Two of these plates squeeze the Peltier modules of a bench chiller and pass their heat, 321 W each, to bonded fins. Taking the centre of the module face as datum, four 40 × 40 mm modules lie at heights of ±30 and ±90 mm and need a seat flat within 0.03 mm under load. M4 screws at those heights, 51.5 mm to either side, pull the plate toward an identical one 14 mm away with 475 N each. A shelf and a deck, 253 mm apart, each take two M4 screws at ±51.5 mm, 5 mm behind the module face and reaching 8.5 mm in. The fins cover 90 × 248 mm of the back and stand 45.5 mm high, with a duct wall 56.5 mm behind the module face. An air filter stands 61 mm from the centre line. The sink reaches about 60 °C, and the yearly need is 4,000.

Stiffness decides the thickness, because the screws pull well outside the brittle modules. Each pair bends a 60 mm strip with 475 × (51.5 − 10) = 19,700 N·mm. At 10 mm thick, the strip bows about 0.011 mm across a module, inside the 0.03 mm allowed; at 6 mm it would bow about 0.05 mm.

I saw the plate from 6063 flat bar, which conducts heat well and needs no tool, and mill the module face flat. It is 114 mm wide, to carry the screws outside the fins, and 253 mm long, to fit between shelf and deck.

One row of four clamp holes is 4.5 mm clear and the other is tapped M4. Turned face to face, the clear row of one plate meets the tapped row of the other, so a single part serves both sides and no nuts are needed.

The four end holes are tapped 10 mm deep and drilled to 13 mm. They lie in the middle of the thickness, with 3 mm of metal on each side, so the plates also tie shelf and deck together.

The model, in CadQuery:

```python
"""Sink base. The modules lie on x = 0. One row of clamp holes is tapped, so that two like bases face each other"""

import cadquery as cq

M4_CLEAR = 4.5
MODULE_Z = (-90, -30, 30, 90)
BASE_T, BASE_W, BASE_H, CLAMP_Y, END_TAP, END_DRILL = 10, 114, 253, 51.5, 10, 13

part = (
    cq.Workplane("XY")
    .box(BASE_T, BASE_W, BASE_H, centered=(False, True, True))
    .faces(">X")
    .workplane(origin=(0, 0, 0))
    .pushPoints([(CLAMP_Y, z) for z in MODULE_Z])
    .hole(M4_CLEAR, BASE_T)
    .pushPoints([(-CLAMP_Y, z) for z in MODULE_Z])
    .hole(4, BASE_T)
)

ends = [(0, y) for y in (-CLAMP_Y, CLAMP_Y)]
for face in ("<Z", ">Z"):
    part = (
        part.faces(face)
        .workplane(origin=(BASE_T / 2, 0, 0))
        .pushPoints(ends)
        .hole(4, END_TAP)
        .pushPoints(ends)
        .hole(3.3, END_DRILL)
    )

result = part
```
